Under the toothed wheel of a strap tensioner, steel strap slides over a small replaceable anvil. This is that anvil.

- The frame offers an 18 mm through hole with a 27.5 mm counterbore, whose floor is 9.2 mm above the tool's sole. The frame's top round it is at 10.7 mm.
- The sliding face stands 11.2 mm above the sole.
- The wheel's lowest line crosses 3.6 mm ahead of the hole's axis, and moves back to 0.8 mm behind it as the wheel lifts.
- The wheel presses with 9.9 kN through strap 0.5 to 0.9 mm thick, dragged rearward.
- An M6 set screw bears from the side, 4.2 mm below the counterbore's floor.
- It must come out upward by hand and stay off the load below.
- Wet, gritty work; 3,000 a year, plus spares.

Sliding strap and grit call for a hard, smooth face, so the plug is turned from O1 tool steel, hardened to 60 HRC, and its face ground.

A 27 mm head sits on the counterbore's floor and takes the load: 9.9 kN / 318 mm² = 31 MPa on average on the softer frame. With the wheel's line 3.6 mm off centre, this rises to 31 × (1 + 3.6 × 13.5 × 16 / (27² + 18²)) = 54 MPa at the front edge, which a steel frame still bears easily. The flat face is 24 mm across, so the wheel's line stays well inside its front and rear edges throughout the lift.

The face stands 0.5 mm above the frame, so the strap rubs here and not on the frame. Its 0.8 mm bevel starts 0.3 mm below the frame's top, so an incoming strap meets a slope and no step.

The 17.9 mm shank slips into its hole and is plain at the set screw's height, so the screw can bear on it at any angle. It ends 0.5 mm above the sole, where a drift can push it out.

Hardened O1 tends to crack from a sharp corner, and a plain 0.4 mm radius under the head would ride on the hole's edge and hold the head 0.2 mm off its seat. So the shank has a groove right under the head, 1.5 mm wide and 0.4 mm deep, with 0.4 mm corner radii. The set screw's 4 mm flat point starts 2.2 mm below the head, clear of the groove.

CAD program (CadQuery, mm):

```python
"""Wear plug, face up. z = 0 is the head's underside, which lies 9.2 mm above the tool's sole."""

import math
import cadquery as cq

MODULE = 1.75
SHIFT = 0.3
PINION_TEETH = 16
GEAR_TEETH = 27
CENTRES, MESH_ANGLE = MODULE * ((PINION_TEETH + GEAR_TEETH) / 2 + 2 * SHIFT), -49
PLAY = 0.05
CHAMFER = 0.5
WHEEL_TEETH = 74
WHEEL_MODULE = 0.4
WHEEL_HELIX = 30
WHEEL_D = WHEEL_MODULE * (WHEEL_TEETH / math.cos(math.radians(WHEEL_HELIX)) + 2)
PLUG_D = 18
PLUG_HEAD_D = 27
PLUG_FACE_D = 24
PLUG_BEVEL = 0.8
PLUG_SEAT = 9.2
PLUG_FOOT = 0.5
GROOVE_W = 1.5
GROOVE_R = 0.4  # the groove's depth and its corner radius
WHEEL_GAP = 0.1


def polar(r, angle, about=(0, 0)):
    a = math.radians(angle)
    return cq.Vector(about[0] + r * math.cos(a), about[1] + r * math.sin(a))


PIVOT = cq.Vector(58, 58)
AXLE = polar(CENTRES, MESH_ANGLE)
PLUG_TOP = PIVOT.y + AXLE.y - WHEEL_D / 2 - WHEEL_GAP

rim_h = PLUG_TOP - PLUG_SEAT - PLUG_BEVEL
shank_r = PLUG_D / 2 - PLAY
foot = PLUG_FOOT - PLUG_SEAT
bend = GROOVE_R * math.sqrt(0.5)  # from a corner's centre to the middle of its arc, along each axis

result = (
    cq.Workplane("XZ")
    .moveTo(0, foot)
    .lineTo(shank_r - CHAMFER, foot)
    .lineTo(shank_r, foot + CHAMFER)
    .lineTo(shank_r, -GROOVE_W)
    # the groove gives the corner under the head a radius that stays clear of the hole's edge
    .threePointArc((shank_r - bend, GROOVE_R - GROOVE_W - bend), (shank_r - GROOVE_R, GROOVE_R - GROOVE_W))
    .lineTo(shank_r - GROOVE_R, -GROOVE_R)
    .threePointArc((shank_r - bend, bend - GROOVE_R), (shank_r, 0))
    .lineTo(PLUG_HEAD_D / 2, 0)
    .lineTo(PLUG_HEAD_D / 2, rim_h)
    .lineTo(PLUG_FACE_D / 2, rim_h + PLUG_BEVEL)  # the bevel starts below the frame's top, and leads the strap up
    .lineTo(0, rim_h + PLUG_BEVEL)
    .close()
    .revolve(360, (0, 0), (0, 1))
)
```
